Pickers grip a folding mushroom knife by its two wooden sides, often with wet hands, and this is one of them; 20,000 a year are needed. It is bonded to a flat steel liner between two steel bolsters, 4.2 mm thick at their crown, and must run flush with both. Measured from the blade's pivot, x toward the butt and y toward the spine, the front bolster ends on an arc of 20.7 mm radius about (-4, 2.2), and the rear one on an arc of 17.2 mm radius about (65.2, -7.9). Pins of 2.5 mm pass through at (50.9, 4) and (66.7, 0.6), with heads 3.1 mm wide. Rivets of 1.8 mm pass at (26.7, 2.6) and (71.2, -7.9), with heads 2.4 mm wide. All heads have a 60 degree cone and end flush with the wood.

Solid wood would swell in the wet and could split at the pins, so I take dyed birch laminate bonded with resin. It is routed from sheet: holes, crown and outline are cut from one side while the flat back is held down, and that back is then the gluing face.

The top is crowned at 45 mm radius to 4.2 mm, the same surface as the bolsters', and its edge is rounded at 2 mm for the grip. Each end stops 0.15 mm short of its bolster. That gap fills with glue and seals the end grain.

The holes are 0.1 mm wider than their pins and rivets, so nothing wedges the layers apart when it is pushed in. Each opens in a 60 degree sink to the head's width at the sloping surface. The metal can then be spread into it and dressed off flush.

The part in FreeCAD (millimetres):

```python
"""Near scale."""

import math
import FreeCAD as App
import Part
from FreeCAD import Vector

HANDLE = [(-10.5, 10.5, 9), (16.5, 11.5, 190), (64.5, 5.5, 130), (94, -4.5, 34), (110, -19.5, 15.5),
          (99, -44.5, 14.5), (79.5, -34, 25), (67.5, -17, 48), (34, -2.5, 72), (-5, -10, 9)]
FRONT_SEAM, FRONT_SEAM_R = (-4, 2.2), 20.7
REAR_SEAM, REAR_SEAM_R = (65.2, -7.9), 17.2
SEAM_GAP = 0.15  # between wood and steel, filled with glue
COVER_T = 4.2
RIDGE, RIDGE_R = (22, -103.5), 106  # the top of the crown runs along this circle
CROWN_R, EDGE_R = 45, 2
CENTRE_PIN, REAR_PIN, PIN_D, PIN_HEAD_D = (50.9, 4), (66.7, 0.6), 2.5, 3.1
RIVETS, RIVET_D, RIVET_HEAD_D = [(26.7, 2.6), (71.2, -7.9)], 1.8, 2.4
WOOD_SINK, WOOD_PLAY = 60, 0.1  # a scale's countersinks, and the play of its holes

Z = Vector(0, 0, 1)


def outline(corners):
    """A face from corners (x, y, radius)."""
    arcs = []
    for i, (x, y, radius) in enumerate(corners):
        corner = Vector(x, y, 0)
        to_last = (Vector(*corners[i - 1][:2], 0) - corner).normalize()
        to_next = (Vector(*corners[(i + 1) % len(corners)][:2], 0) - corner).normalize()
        half = to_last.getAngle(to_next) / 2
        inward = (to_last + to_next).normalize()
        reach = radius / math.tan(half)
        arcs.append((corner + to_last * reach,
                     corner + inward * (radius / math.sin(half) - radius),
                     corner + to_next * reach))
    edges = []
    for i, (start, middle, end) in enumerate(arcs):
        edges.append(Part.Arc(start, middle, end).toShape())
        edges.append(Part.LineSegment(end, arcs[(i + 1) % len(arcs)][0]).toShape())
    return Part.Face(Part.Wire(edges))


def crown_z(point):
    """Thickness of a scale or bolster at a point."""
    return COVER_T - CROWN_R + math.sqrt(CROWN_R**2 - (math.dist(point, RIDGE) - RIDGE_R) ** 2)


def head_cone(point, d, head_d, angle):
    """The seat of a head in the sloping crown, carried on above it."""
    slope = math.tan(math.radians(angle / 2))
    depth = (head_d - d) / 2 / slope
    return Part.makeCone(d / 2, head_d / 2 + slope / 2, depth + 0.5,
                         Vector(*point, crown_z(point) - depth), Z)


def cover():
    """One side of the handle, crowned and rounded as a whole, so that wood and steel run flush."""
    crown = Part.makeTorus(RIDGE_R, CROWN_R, Vector(*RIDGE, COVER_T - CROWN_R), Z)
    body = outline(HANDLE).extrude(Vector(0, 0, 2 * COVER_T)).common(crown).Solids[0]
    edges = [e for f in body.Faces if isinstance(f.Surface, Part.Toroid) for e in f.Edges]
    return body.makeFillet(EDGE_R, edges)


def between_seams(gap):
    """The stretch of the handle that lies between the bolsters."""
    length = REAR_SEAM[0] - FRONT_SEAM[0] - FRONT_SEAM_R / 2
    rear_centre, front_centre = Vector(*REAR_SEAM, 0), Vector(*FRONT_SEAM, 0)
    rear = Part.makeCylinder(REAR_SEAM_R - gap, 2 * COVER_T, rear_centre).rotated(rear_centre, Z, 180)
    middle = Part.makeBox(length, 50, 2 * COVER_T, rear_centre - Vector(length, 25, 0))
    front = Part.makeCylinder(FRONT_SEAM_R + gap, 2 * COVER_T, front_centre).rotated(front_centre, Z, 180)
    return rear.fuse(middle).cut(front).removeSplitter()


SCALE_HOLES = [(p, PIN_D + WOOD_PLAY, PIN_HEAD_D) for p in (CENTRE_PIN, REAR_PIN)] + [(p, RIVET_D + WOOD_PLAY, RIVET_HEAD_D) for p in RIVETS]

part = cover().common(between_seams(SEAM_GAP))
for point, d, head_d in SCALE_HOLES:
    part = part.cut(Part.makeCylinder(d / 2, 2 * COVER_T, Vector(*point, 0)))
    part = part.cut(head_cone(point, d, head_d, WOOD_SINK))

result = part
Part.show(result)
```
